Between the hull's sides of a paddle toy, one piece must hold the motor, two gears and the axle, against 14 mN·m when a wheel is blocked and with splash about. From the axle's middle (x port, y aft, z up): the axle is 2 mm across, its gear 12.4 in radius with a hub 11.4 long; a crown gear 10.3 in radius and 11.2 long turns on a 1.5 mm pin at y −14.25, z 0; the motor, 24.4 × 12 with a 6.2 mm nose, stands shaft up below z −14 at that y, and its cover takes 2.2 mm screws at x ±16.5. The hull, its walls' inner faces at x ±39.3, offers notches 8.2 wide with bottoms at z −3, and ledges 6 wide out to x ±41.3 on top and ±41.2 at their undersides, z −11; a hood above stands at z −3 on two tabs, x ±16.8 to ±18 and y −15 to 5, notched 4.8 wide over the axle, and has loops with 5.6 mm windows at y 14.1 and −28.2, from z 5.9 up, and the wheels begin at x ±49.7. We build 100,000 a year.

One ABS moulding holds every centre distance, so the gears need no setting at assembly. Walls are nominally 1.2 mm; draft makes the round nose 1.0 mm thick at its top and 1.8 mm at its foot.

The axle runs in 2.2 mm seats that open upward and downward in turn. The mould forms them without slides, and together they trap the axle. Two channel-shaped arms carry the seats out to x ±42.6, 7 mm short of the wheels; only the arms' side walls run on to x ±45.5. Only the gear pin's holes need a slide; at 1.48 mm they grip the 1.5 mm pin.

Near its end each arm has a flange that hangs outside the hull and springs a barb under the ledge. Snapping on bends it by 0.65 mm: 1.5 × 1.2 × 0.65 / 8.1² is 1.8% strain, which ABS takes for a few assemblies.

The motor pocket is open below. A 1 mm collar above the motor's nose keeps water on the floor from its bearing, though not drops that run down the shaft, and a 1.8 mm hole drains the gear well. Two barbed ribs, aft and in front, catch the hood's loops.

The part in CadQuery (millimetres):

```python
"""Gearbox case."""

from math import cos, radians, sin, tan
import cadquery as cq

WALL = 1.2
DRAFT, ROUND_DRAFT = 0.6, 1
PLAY = 0.2  # running fits, on the diameter
LEAD_IN = 0.3
SIDES = (1, -1)  # port, starboard
PILOT_D = 1.7
AXLE_D = 2
MODULE = 0.5
PINION_TEETH = 9
GEAR_TEETH = 48
MOTOR_Y = -MODULE * (PINION_TEETH + GEAR_TEETH) / 2
PIN_HOLE_D = 1.48
MOTOR_D = 24.4
MOTOR_Z = -14
MOTOR_NOSE_D = 6.2
POCKET_D = MOTOR_D + PLAY
POCKET_OUT_D, POCKET_RIM = POCKET_D + 2 * WALL + 0.4, -21
EAR_X = 16.5
SCREW_BOSS_D = 5
BOX_X, BOX_Y, BOX_BOTTOM, BOX_TOP, BOX_SILL = 18, (-21, 9), -11, 3, -3
NOSE_TOP, NOSE_END = 11, -18
CHEEK_X, WELL_R, WELL_TOP, WELL_SHOULDER_Y = 5.9, 12.8, 9, (5, 8)
WELL_OUT_R, WELL_OUT_W = WELL_R + WALL - 0.1, 2 * (CHEEK_X + WALL + 0.15)
BEAM_W, BEAM_TOP, BEAM_END, BEAM_ROOF_END, BEAM_EDGE_R, GUSSET_X = 8.2, 4, 45.5, 39.5, 1.3, (19.5, 25)
SLEEVE_D, SLEEVE_LEDGE, SLEEVE_X = 4.6, -1.2, (BOX_X - 1.8, BOX_X + 0.4)
FLANGE_X, FLANGE_R = 41.4, 5.5
LATCH_ARM_W, LATCH_ARM_L = 7, 11.4
LATCH_Z, LATCH_W, LATCH_BARB, WALL_STOP_X = -11.1, 4.4, 0.75, 39.2  # each flange latches under a ledge of the hull
CATCH_Y, CATCH_FOOT_Z, CATCH_Z, CATCH_W, CATCH_H, CATCH_BARB = (14.1, -28.2), (0, BOX_BOTTOM), 6, 5, 2.8, 0.7  # aft and front, for the hood's loops
DRAIN_D, WELL_DRAIN, COLLAR_H = 1.8, (-4.6, 1.2), 1  # splash leaves the gear well, and a collar keeps what lies on the floor from the motor's bearing
TAB_Y = (-15, 6)


def pad(x, y, z, corner=0, draft=DRAFT):
    """A drafted block between two x and two y: full size at z[0], narrower at z[1]."""
    base = cq.Plane((sum(x) / 2, sum(y) / 2, z[0]), (1, 0, 0), (0, 0, 1 if z[1] > z[0] else -1))
    block = cq.Workplane(base).rect(abs(x[1] - x[0]), abs(y[1] - y[0])).extrude(abs(z[1] - z[0]), taper=draft)
    return block.edges("not(#Z)").fillet(corner) if corner else block


def boss(at, d, z, draft=ROUND_DRAFT):
    """A drafted round: diameter d at z[0], narrower at z[1]."""
    height = abs(z[1] - z[0])
    base, way = cq.Vector(*at, z[0]), cq.Vector(0, 0, 1 if z[1] > z[0] else -1)
    if draft:
        solid = cq.Solid.makeCone(d / 2, d / 2 - height * tan(radians(draft)), height, base, way)
    else:
        solid = cq.Solid.makeCylinder(d / 2, height, base, way)
    return cq.Workplane(obj=solid)


def mouth(at, d, z, way):
    """The lead-in of a hole of diameter d that runs from height z along way."""
    return boss(at, d + 2 * LEAD_IN, (z, z + way * (LEAD_IN + 0.1)), draft=45)


def web(outline, x, parting):
    """An upright plate with a (y, z) outline between two x, drafted both ways from the height of the parting."""
    x0, x1 = sorted(x)
    reach = 30
    lean = reach * tan(radians(DRAFT))
    low, high = parting - reach, parting + reach
    drafted = (
        cq.Workplane("XZ")
        .polyline([(x0, parting), (x0 + lean, low), (x1 - lean, low), (x1, parting), (x1 - lean, high), (x0 + lean, high)])
        .close()
        .extrude(100, both=True)
    )
    return outline.extrude(50, both=True).intersect(drafted)


def about(middle, size):
    return middle - size / 2, middle + size / 2


def sided(side, *xs):
    return tuple(side * x for x in xs)


def well_outline(r, top):
    """Side view of the well round the axle gear."""
    start = (r * cos(radians(110)), -r * sin(radians(110)))
    return (
        cq.Workplane("YZ")
        .moveTo(*start)
        .threePointArc((r * cos(radians(55)), -r * sin(radians(55))), (r, 0))
        .lineTo(r - top * tan(radians(DRAFT)) * (1 if r > WELL_R else -1), top)
        .lineTo(start[0], top)
        .close()
    )


def axle_slot(x, way):
    """Half a plain bearing for the 2 mm axle, open upward or downward."""
    seat, reach = AXLE_D + PLAY, 6
    return (
        cq.Workplane("YZ", origin=(min(x), 0, 0))
        .moveTo(-seat / 2, 0)
        .threePointArc((0, -way * seat / 2), (seat / 2, 0))
        .lineTo(seat / 2 + 0.1, way * reach)
        .lineTo(-seat / 2 - 0.1, way * reach)
        .close()
        .extrude(abs(x[1] - x[0]))
    )


def sleeve(side):
    """Round on top and square underneath."""
    r = SLEEVE_D / 2
    return (
        cq.Workplane("YZ", origin=(side * sum(SLEEVE_X) / 2, 0, 0))
        .moveTo(r, 0)
        .threePointArc((0, r), (-r, 0))
        .lineTo(-r, SLEEVE_LEDGE)
        .lineTo(r, SLEEVE_LEDGE)
        .close()
        .extrude((SLEEVE_X[1] - SLEEVE_X[0]) / 2 + 0.3, both=True)
    )


def gearbox_room():
    """All that is open from above in the gearbox case."""
    over, floor, deep = NOSE_TOP + 1, BOX_BOTTOM + WALL, MOTOR_Z + WALL
    lean = (over - BOX_TOP) * tan(radians(DRAFT))
    inset = WALL - 0.1 + (BOX_TOP - BOX_BOTTOM) * tan(radians(DRAFT)) - lean
    room = pad(about(0, 2 * (BOX_X - inset)), (BOX_Y[0] + inset, BOX_Y[1] - inset), (over, floor), corner=1.2)
    room = room.union(boss((0, MOTOR_Y), POCKET_D, (over, deep)))
    for side in SIDES:
        room = room.cut(pad(sided(side, CHEEK_X - 0.2, CHEEK_X + WALL + 0.2), (MOTOR_Y - POCKET_D, BOX_Y[1]), (MOTOR_Z, over + 1)))
        room = room.cut(pad(sided(side, SLEEVE_X[0] - WALL - 0.3, BOX_X + 1), about(0, BEAM_W), (BOX_BOTTOM, over + 1)))
    room = room.union(web(well_outline(WELL_R, over), about(0, 2 * CHEEK_X + 0.1), over))
    return room.cut(boss((0, MOTOR_Y), MOTOR_NOSE_D + 2 * WALL, (deep, deep + COLLAR_H)))


def gearbox_channel(side):
    """The hollow under one arm of the gearbox case."""
    inner = about(0, BEAM_W - 2 * WALL)
    return (
        pad(sided(side, SLEEVE_X[0] - 0.2, BEAM_END + 1), inner, (BOX_BOTTOM, BOX_SILL))
        .union(pad(sided(side, SLEEVE_X[0] - 0.2, SLEEVE_X[1] + 0.2), about(0, SLEEVE_D + 0.3), (BOX_BOTTOM, SLEEVE_LEDGE)))
        .union(pad(sided(side, SLEEVE_X[1] + WALL, BEAM_ROOF_END - WALL), inner, (BOX_BOTTOM, BEAM_TOP - WALL)))
    )


def gearbox_beam(side):
    beam = pad(sided(side, BOX_X - 0.5, BEAM_END), about(0, BEAM_W), (BOX_BOTTOM, BEAM_TOP))
    return beam.faces(">Z").edges("|X").fillet(BEAM_EDGE_R)


def hull_latch(side):
    """The flange hangs outside the hull's wall and springs its barb under the ledge; two stops hold the wall out against it."""
    tip, back = FLANGE_X - LATCH_BARB, FLANGE_X + WALL / 2
    barb = [(FLANGE_X, BOX_SILL), (FLANGE_X - 0.1, LATCH_Z), (tip, LATCH_Z), (tip, LATCH_Z - 0.5), (back - 0.3, LATCH_Z - 2.7), (back, LATCH_Z - 2.7), (back, BOX_SILL)]
    stop = [(WALL_STOP_X - 3, BOX_SILL), (WALL_STOP_X, BOX_SILL), (WALL_STOP_X - 0.05, BOX_SILL - 1.2), (WALL_STOP_X - 1.2, BOX_SILL - 2.8), (WALL_STOP_X - 2.5, BOX_SILL - 2.8)]
    flange = (
        cq.Workplane("YZ")
        .sketch()
        .push([(0, BOX_SILL - LATCH_ARM_L / 2)])
        .rect(LATCH_ARM_W, LATCH_ARM_L)
        .reset()
        .vertices()
        .fillet(2)
        .reset()
        .push([(0, BOX_SILL)])
        .circle(FLANGE_R)
        .reset()
        .clean()
        .finalize()
    )
    latch = web(flange, sided(side, FLANGE_X, FLANGE_X + WALL), BOX_SILL)
    for outline, y, width in ((barb, 0, LATCH_W), *((stop, wall * (BEAM_W - WALL) / 2, WALL - 0.2) for wall in SIDES)):
        latch = latch.union(
            cq.Workplane("XZ", origin=(0, y, 0))
            .polyline([(side * x, z) for x, z in outline])
            .close()
            .extrude(width / 2, both=True)
        )
    return latch


def cover_catch(way, y, foot):
    """A rib on the gearbox's aft or front wall that ends in a barb, square below and ramped above."""
    lean, top = (CATCH_Z - foot) * tan(radians(DRAFT)), CATCH_Z + CATCH_H
    corners = [(-WALL, foot), (-lean, foot), (0, CATCH_Z), (CATCH_BARB, CATCH_Z), (CATCH_BARB, CATCH_Z + 0.6), (-0.4, top), (-WALL, top)]
    return cq.Workplane("YZ").polyline([(y + way * out, z) for out, z in corners]).close()


# Box, round nose, gear well and motor pocket
case = pad(about(0, 2 * BOX_X), BOX_Y, (BOX_BOTTOM, BOX_TOP), corner=2.5)
case = case.union(boss((0, MOTOR_Y), POCKET_OUT_D, (BOX_BOTTOM, NOSE_TOP)))
case = case.cut(pad(about(0, 2 * BOX_X), (NOSE_END, BOX_Y[1]), (NOSE_TOP + 1, BOX_TOP), draft=3))
case = case.union(web(well_outline(WELL_OUT_R, WELL_TOP), about(0, WELL_OUT_W), BOX_BOTTOM))
case = case.cut(
    cq.Workplane("YZ")
    .polyline([(-WELL_R / 2, BOX_TOP), (WELL_SHOULDER_Y[0], BOX_TOP), (WELL_SHOULDER_Y[1], WELL_TOP + 1), (-WELL_R / 2, WELL_TOP + 1)])
    .close()
    .extrude(BOX_X, both=True)
)
case = case.union(boss((0, MOTOR_Y), POCKET_OUT_D, (BOX_BOTTOM, POCKET_RIM)))
for way, y, foot in zip(SIDES, CATCH_Y, CATCH_FOOT_Z):
    case = case.union(web(cover_catch(way, y, foot), about(0, CATCH_W), foot))

for side in SIDES:
    # Screw boss for the motor cover
    ear = (side * EAR_X, MOTOR_Y)
    case = case.union(boss(ear, SCREW_BOSS_D, (BOX_BOTTOM, POCKET_RIM)))
    case = case.union(boss(ear, SCREW_BOSS_D, (BOX_BOTTOM, BOX_BOTTOM + WALL)))
    case = case.union(pad(sided(side, POCKET_D / 2, EAR_X), about(MOTOR_Y, 3), (BOX_BOTTOM, POCKET_RIM)))
    case = case.cut(boss(ear, PILOT_D + 0.1, (POCKET_RIM, BOX_BOTTOM - 0.5)))
    case = case.cut(mouth(ear, PILOT_D + 0.1, POCKET_RIM, 1))
    # Arm with its gussets and the sill on which the hood stands
    case = case.union(gearbox_beam(side))
    case = case.cut(
        cq.Workplane("XZ")
        .polyline([(side * x, z) for x, z in [(GUSSET_X[0], BOX_BOTTOM), (GUSSET_X[1], BOX_SILL), (BEAM_END + 1, BOX_SILL), (BEAM_END + 1, BOX_BOTTOM)]])
        .close()
        .extrude(BEAM_W, both=True)
    )
    case = case.cut(pad(sided(side, SLEEVE_X[0] - 0.1, SLEEVE_X[1] + 0.1), (TAB_Y[0] - 2, TAB_Y[1] + 0.8), (BEAM_TOP + 1, BOX_SILL)))
    case = case.cut(gearbox_channel(side))
    case = case.cut(pad(sided(side, BEAM_ROOF_END, BEAM_END + 1), about(0, BEAM_W - 2 * WALL - 0.2), (BEAM_TOP, BOX_SILL)))
    case = case.union(hull_latch(side))
    # Sleeve over the axle, on which the hood's tab is located
    case = case.union(sleeve(side))

case = case.cut(gearbox_room())

# The axle's bearings open up and down in turn, so that they trap it
case = case.cut(axle_slot(about(0, 2 * SLEEVE_X[0]), 1))
for side in SIDES:
    case = case.cut(axle_slot(sided(side, SLEEVE_X[0], BEAM_ROOF_END + 0.5), -1))
    case = case.cut(axle_slot(sided(side, FLANGE_X - 0.5, BEAM_END), 1))

# Seats of the motor and of the gear pin
case = case.cut(boss((0, MOTOR_Y), POCKET_D + 0.15, (POCKET_RIM, MOTOR_Z)))
case = case.cut(mouth((0, MOTOR_Y), POCKET_D + 0.15, POCKET_RIM, 1))
case = case.cut(boss((0, MOTOR_Y), MOTOR_NOSE_D + 0.1, (MOTOR_Z, MOTOR_Z + WALL + COLLAR_H), draft=0))
case = case.cut(boss(WELL_DRAIN, DRAIN_D, (-WELL_OUT_R, 1 - WELL_R), draft=0))
case = case.cut(cq.Workplane("YZ").moveTo(MOTOR_Y, 0).circle(PIN_HOLE_D / 2).extrude(CHEEK_X + 2 * WALL, both=True))

result = case
```
